We need a support that holds a flat rail above a crossbeam of a greenhouse robot, four to a robot, 400 a year.

Take the top of the beam as zero. The beam is a square aluminium tube, 30 mm outside with 2 mm walls. On its centre line it has a 10.2 mm hole in the top wall, crossed by a lengthwise slot 6.6 mm wide, and a 6.6 mm hole in the floor, open from below. The underside of the rail lies at +53 mm. The rail is 6 mm thick and is held down by a hand knob whose stainless M6 stud is 16 mm long.

When someone lifts the robot by its handle, the rail pulls up with 40 N and sideways with 25 N at each support; count on double for a jerk. The hollow beam mustn't be squeezed by the fastening. Users undo the knob often, in warm, wet air.

A post that stood on the top wall would need a bolt through the whole tube, which would squeeze it. This one passes through the top wall and stands on the floor's inside, at −28 mm. It is therefore 53 + 28 = 81 mm long, and a bolt from below clamps only the 2 mm floor. The top wall steadies it sideways.

It is turned from 10 mm bar. A jerk of 50 N at 53 mm above the beam gives 2,650 N mm, or 27 MPa in the solid section at the top wall, which is little for steel.

Both ends are the same, so it can't be fitted upside down: an M6 thread 15 mm deep in a hole drilled to 19 mm. The knob's stud reaches 10 mm into it. Stainless 303 cuts well, and its thread outlasts an aluminium one under a knob that is often undone, as long as it is greased: the stud is stainless too, and dry the two can gall and seize. Put anti-seize grease on the stud when the knob is first fitted, and again when it runs dry.

The part in CadQuery (millimetres):

```python
"""Rail post. Passes the beam's top wall and is bolted to its floor, so that no screw squeezes the hollow tube.
Origin: the middle of its lower end, 28 mm below the beam's top; z up. BEAM_TOP and the constants that end in _Z are heights above the ground."""

import math
import cadquery as cq

FLANGE_D = 142
AXLE_Z = FLANGE_D / 2
BEAM = 30
BEAM_WALL = 2
AXLE_RISE = 4
BEAM_Z = AXLE_Z - AXLE_RISE
BEAM_TOP = BEAM_Z + BEAM / 2
RAIL_Z = 135
POST_D, POST_Z = 10, BEAM_TOP - BEAM + BEAM_WALL
POST_L = RAIL_Z - POST_Z
POST_THREAD_L = 15
POST_DRILL_L = 19


def tan(degrees):
    return math.tan(math.radians(degrees))


def section(points):
    """Half section (radius, z) of a round piece."""
    return cq.Workplane("XZ").polyline(points).close()


r, core = POST_D / 2, 5 / 2
end = [(0, POST_DRILL_L + core * tan(31)), (core, POST_DRILL_L), (core, POST_THREAD_L), (6 / 2, POST_THREAD_L), (6 / 2, 0), (r - 0.3, 0), (r, 0.3)]  # M6
post = section(end + [(u, POST_L - z) for u, z in reversed(end)]).revolve(360, (0, 0, 0), (0, 1, 0))

result = post
```
